This is the slide of a garden play set, for children of 3 to 10. It runs from a deck to level ground.

- Datum: the deck's outer edge, 1,200 mm above the ground. Below it is a flat vertical timber face, about 100 mm high. Bolt heads, 14 mm domes on flanges 18 mm across and 1.5 mm thick, stand 4.4 mm out of it, centred 59 mm below the datum, at 128 and 295 mm to either side of the opening's middle.
- Posts stand 555 mm apart on either side of the opening.
- The deck board at the edge is 16 mm thick. It can take fixings from 24 to 110 mm inward, where its underside is free between 130 and 250 mm to either side of the opening's middle.
- It may reach 2.3 m out from the deck, and average 35 degrees at most.
- No slot may be left at the top where a cord could catch.
- Loads: a 50 kg child anywhere, and a 200 N sideways shove at the foot.
- Sun, rain and frost.
- 2,000 a year.

I blow mould the slide in one piece from stabilised HDPE, with no joints under a sliding child. Its two skins, 4 thick, form a trough 484 wide, with sides 95 above the bed and a belly 78 below it. That depth makes it a beam from deck to ground.

The bed drops 1,148 over 1,983, an average of 30 degrees, in two waves with a level exit. The waves' crests could snap through, so a round-ended groove in the belly raises a rib, 40 wide, to 8 under the bed's skin.

At the top a flap lies 95 deep on the deck and leaves no slot between them, and the step below it bears on the timber face. The step's lower edge is rounded by 12, and so clears the bolt heads there by 2.5. Two holes of 12, placed 350 apart, take spacers for bolts. The shove puts 200 N x 2.05 m / 0.35 m, about 1.2 kN, on each. The skins bear about 1.9 kN at 20 MPa. Sag and the real wall thickness are to be tested.

The model, in CadQuery:

```python
"""Slide. The origin lies 26 above the deck's outer edge, at the opening's middle; X leads away from the deck, and Z up."""

import math
import cadquery as cq


def sin(angle): return math.sin(math.radians(angle))


def cos(angle): return math.cos(math.radians(angle))


def tan(angle): return math.tan(math.radians(angle))


EASE = 2
LOW_DECK = 1200
SLIDE_Z = LOW_DECK + 26
SLIDE_W = 484
SLIDE_BED = 210
SLIDE_SIDE = 95
SLIDE_RIM = 34
SLIDE_BELLY = 78
SLIDE_WALL = 4
SLIDE_WAVES, SLIDE_ENTRY, SLIDE_EXIT = ((490, 60), (650, 10), (820, 57)), 35, 110  # radius, and the slope it runs to
FLAP_L, FLAP_T, FLAP_COVE, FLAP_BOLTS, SPACER_D = 95, 32, 15, [(-65, -175), (-65, 175)], 12  # the flap on the deck
SLIDE_LAP, SLIDE_RAKE = 25, 22  # the sides' ends lean back, to leave the mould
SLIDE_ROUND = 12
RIM_R = 15
SLIDE_TILT = SLIDE_RAKE - 2
KEEL_RUN, KEEL_W, KEEL_FLANK, KEEL_TOP = (0.06, 0.94), 40, 30, 16  # the belly's rib: from and to along the bed, crest, lean, depth under the bed
SLIDE_NECK = 17


def rounded(sheet, corners, grow=0):
    """A closed outline through corners of (x, y, radius), grown or shrunk all round."""
    arcs = []
    for before, (x, y, radius), after in zip(corners[-1:] + corners[:-1], corners, corners[1:] + corners[:1]):
        corner = cq.Vector(x, y)
        back = (cq.Vector(*before[:2]) - corner).normalized()
        ahead = (cq.Vector(*after[:2]) - corner).normalized()
        half = back.getAngle(ahead) / 2
        reach = radius / math.tan(half)
        points = (
            corner + back * reach,
            corner + (back + ahead).normalized() * (radius / math.sin(half) - radius),
            corner + ahead * reach,
        )
        arcs.append([(p.x, p.y) for p in points])
    pen = arcs[-1][2]
    sheet = sheet.moveTo(*pen)
    for (start, middle, end), (_, _, radius) in zip(arcs, corners):
        if math.dist(pen, start) > 1e-6:
            sheet = sheet.lineTo(*start)
        if radius:
            sheet = sheet.threePointArc(middle, end)
        pen = end
    sheet = sheet.close()
    return sheet.offset2D(grow) if grow else sheet


def crossings(cut, *parts):
    """The edges of a cut body that none of its parts had before."""
    old = cq.Compound.makeCompound([edge for part in parts for edge in part.val().Edges()])
    return cut.edges().filter(lambda e: cq.Vertex.makeVertex(*e.positionAt(0.5).toTuple()).distance(old) > 1e-3)


def make_drill(d, depth):
    """What a drill with a 118 degree point takes out."""
    outline = [(0, d), (d / 2, d), (d / 2, -depth), (0, -depth - d / 2 / tan(59))]
    return cq.Workplane("XZ").polyline(outline).close().revolve(360, (0, 0), (0, 1))


def slide_path(start=0, run_on=0):
    """The middle of the bed: level, two waves, and level again where the belly reaches the ground."""
    x, z, was = SLIDE_ENTRY, 0, 0
    path = cq.Workplane("XZ").moveTo(start, 0).lineTo(x, z)
    for radius, slope in (*SLIDE_WAVES, (None, 0)):
        radius = radius or (SLIDE_Z - SLIDE_BELLY + z) / (1 - cos(was))
        bend = radius if slope > was else -radius
        middle, end = [
            (x + bend * (sin(s) - sin(was)), z + bend * (cos(s) - cos(was)))
            for s in ((was + slope) / 2, slope)
        ]
        path = path.threePointArc(middle, end)
        (x, z), was = end, slope
    return path.lineTo(x + SLIDE_EXIT + run_on, z).wire().val()


def slide_section(sheet, inset=0):
    edge, bed = SLIDE_W / 2, SLIDE_BED / 2
    corners = [(bed, 0, 30), (edge - SLIDE_RIM, SLIDE_SIDE, RIM_R), (edge, SLIDE_SIDE, RIM_R), (edge - 24, -SLIDE_BELLY, 55)]
    return rounded(sheet, corners[::-1] + [(-y, z, radius) for y, z, radius in corners], -inset)


def slide_keel(inset=0):
    """A round-ended groove makes a rib of the belly. Under a child the bed settles on its crest, and cannot buckle."""
    path, crest = slide_path(), KEEL_W + 2 * inset * tan(45 - KEEL_FLANK / 2)
    ends = [cq.Plane(path.positionAt(t), (0, 1, 0), path.tangentAt(t)) for t in KEEL_RUN]
    _, first, *between, last, _ = sorted(path.Edges(), key=lambda e: e.Center().x)
    run = cq.Wire.assembleEdges([
        cq.Edge.makeTangentArc(ends[0].origin, ends[0].zDir, first.endPoint()),
        *between,
        cq.Edge.makeTangentArc(last.startPoint(), last.tangentAt(0), ends[1].origin),
    ])

    top = inset - KEEL_TOP
    low, foot = top - SLIDE_BELLY, crest / 2 + SLIDE_BELLY * tan(KEEL_FLANK)
    flank = [(foot, low, 0), (crest / 2, top, SLIDE_ROUND + inset)]
    section = flank + [(-x, y, radius) for x, y, radius in flank[::-1]]
    half = [(0, low, 0), *flank, (0, top, 0)]

    keel = rounded(cq.Workplane(ends[0]), section).sweep(run)
    for end, up in zip(ends, (1, -1)):
        keel = keel.union(rounded(cq.Workplane(end), half).revolve(180, (0, 0), (0, up)))
    return keel


def slide_body(inset=0):
    """The double-walled trough ends in a flap that lies on the deck, over its whole width. The step in its belly bears on the timber face below the deck's edge."""
    deck, start, far = LOW_DECK - SLIDE_Z, -2 * FLAP_L, 2 * SLIDE_SIDE
    raked = [(z * tan(SLIDE_RAKE) - SLIDE_LAP, z) for z in (deck + FLAP_T, far)]

    trough = (
        slide_section(cq.Workplane("YZ", origin=(start, 0, 0)), inset)
        .sweep(slide_path(start, -inset))
        .faces(">X").edges().fillet(SLIDE_ROUND - inset)
    )

    outline = [
        (0, -far, 0),
        (0, deck, EASE),
        (-FLAP_L, deck, FLAP_T / 2),
        (-FLAP_L, deck + FLAP_T, FLAP_T / 2),
        (*raked[0], FLAP_COVE),
        (*raked[1], 0),
        (start, far, 0),
        (start, -far, 0),
    ]
    waste = rounded(cq.Workplane("XZ", origin=(0, SLIDE_W, 0)), outline, inset).extrude(2 * SLIDE_W)
    flapped = crossings(trough.cut(waste), trough, waste).fillet(SLIDE_ROUND - inset)

    keel = slide_keel(inset)
    return crossings(flapped.cut(keel), flapped, keel).fillet(SLIDE_ROUND - inset)


def slide_holes():
    """Each one's mouth, diameter and depth: the neck, which drains the exit's lower edge, and the flap's holes for the bolts' spacers."""
    out = cq.Vector(cos(SLIDE_TILT), 0, -sin(SLIDE_TILT))
    corner = slide_path().endPoint() + cq.Vector(-SLIDE_ROUND, 0, SLIDE_ROUND - SLIDE_BELLY)
    neck = cq.Plane(corner + out * SLIDE_ROUND, (0, 1, 0), out)
    return [
        (neck, SLIDE_NECK, SLIDE_NECK - SLIDE_WALL),
        *((cq.Plane((x, y, LOW_DECK - SLIDE_Z), (1, 0, 0), (0, 0, -1)), SPACER_D, FLAP_T + 5) for x, y in FLAP_BOLTS),
    ]


skin = slide_body().cut(slide_body(SLIDE_WALL))
for mouth, d, deep in slide_holes():
    skin = skin.cut(cq.Workplane(obj=make_drill(d, deep).val().moved(cq.Location(mouth))))

result = skin
```
